- Squeezes the rubber seal at the cable entry of an electrical plug.
- Datum: the outer end face of the housing's entry, 21.7 mm across. Inside is a Pg 11 thread, 18.6 x 1.41 mm, 10 mm deep.
- It pushes on a loose steel washer, 16.6 mm across with an 11 mm bore. With the seal correctly squeezed on two leads, the washer's outer face lies 7.7 mm inside the datum. On the thinnest cable it must go 0.5 mm further.
- Cables of up to 8.5 mm pass through and may bend at the mouth.
- Tightened to about 1 Nm with a small spanner, and reopened for rewiring.
- Rain, oil mist, warmth.
- 20,000 a year.

The travel sets the length. From its tip to the collar the nut measures 8.2 mm. With two leads fitted, 0.5 mm stays open under the collar; on the thinnest cable the collar meets the housing and stops it there. About five turns of thread are engaged, plenty for 1 Nm, so plain PA6 does; it is tough and does not rust.

The bore is 14 mm at the mouth and narrows to 13.8 at the tip. It leaves the cable free to bend, and the tip still bears on the washer from 13.8 out to its 16.6 mm rim. A 0.7 mm chamfer starts the thread.

The hexagon is 19.5 mm across flats and 4.5 high, tapered by 1° for the mould. Its corners are hollowed, which brings it to about 21.3 mm across, within the housing's 21.7. The collar, 20.5 mm across and 0.8 thick, separates thread and head.

The part in build123d (millimetres):

```python
"""Gland nut.

z = 0 is the tip that bears on the washer, and z runs outward to the head.
With two leads fitted, the housing's end face (the brief's datum) lies at z = 7.7.
"""

from math import radians, sqrt, tan
from build123d import *

DRAFT = 0.5
PG_D = 18.6
GLAND_THREAD, GLAND_SHANK, GLAND_COLLAR_D, GLAND_HEAD, GLAND_AF, GLAND_BORE = 8.2, 9, 20.5, 4.5, 19.5, 14
BOTTOM = (Align.CENTER, Align.CENTER, Align.MIN)
CUT = Mode.SUBTRACT


def rod(d, z0, z1, mode=Mode.ADD):
    """A cylinder on the z axis of the part being built."""
    with Locations((0, 0, z0)):
        Cylinder(d / 2, z1 - z0, align=BOTTOM, mode=mode)


def drafted(d, z0, z1, mode=Mode.ADD, draft=DRAFT):
    """The same, narrowing from z0 toward z1."""
    with Locations(Plane((0, 0, z0), z_dir=(0, 0, z1 - z0))):
        Cone(d / 2, d / 2 - abs(z1 - z0) * tan(radians(draft)), abs(z1 - z0), align=BOTTOM, mode=mode)


def rims(part, *places):
    """The round edges at each (diameter, z)."""
    return [e for e in part.edges().filter_by(GeomType.CIRCLE) for d, z in places
            if abs(e.radius - d / 2) < 1e-3 and (e.arc_center - Vector(0, 0, z)).length < 1e-3]


with BuildPart() as part:
    with BuildSketch(Plane.XY.offset(GLAND_SHANK)):
        RegularPolygon(GLAND_AF / 2, 6, major_radius=False)
    extrude(amount=GLAND_HEAD, taper=1)
    with PolarLocations(GLAND_AF / sqrt(3) + 0.3, 6):
        drafted(3, GLAND_SHANK + GLAND_HEAD, GLAND_SHANK, CUT, draft=1)
    rod(GLAND_COLLAR_D, GLAND_THREAD, GLAND_SHANK)
    rod(PG_D, 0, GLAND_THREAD)
    chamfer(rims(part, (PG_D, 0)), 0.7)
    drafted(GLAND_BORE, GLAND_SHANK + GLAND_HEAD, 0, CUT)

result = part.part
```
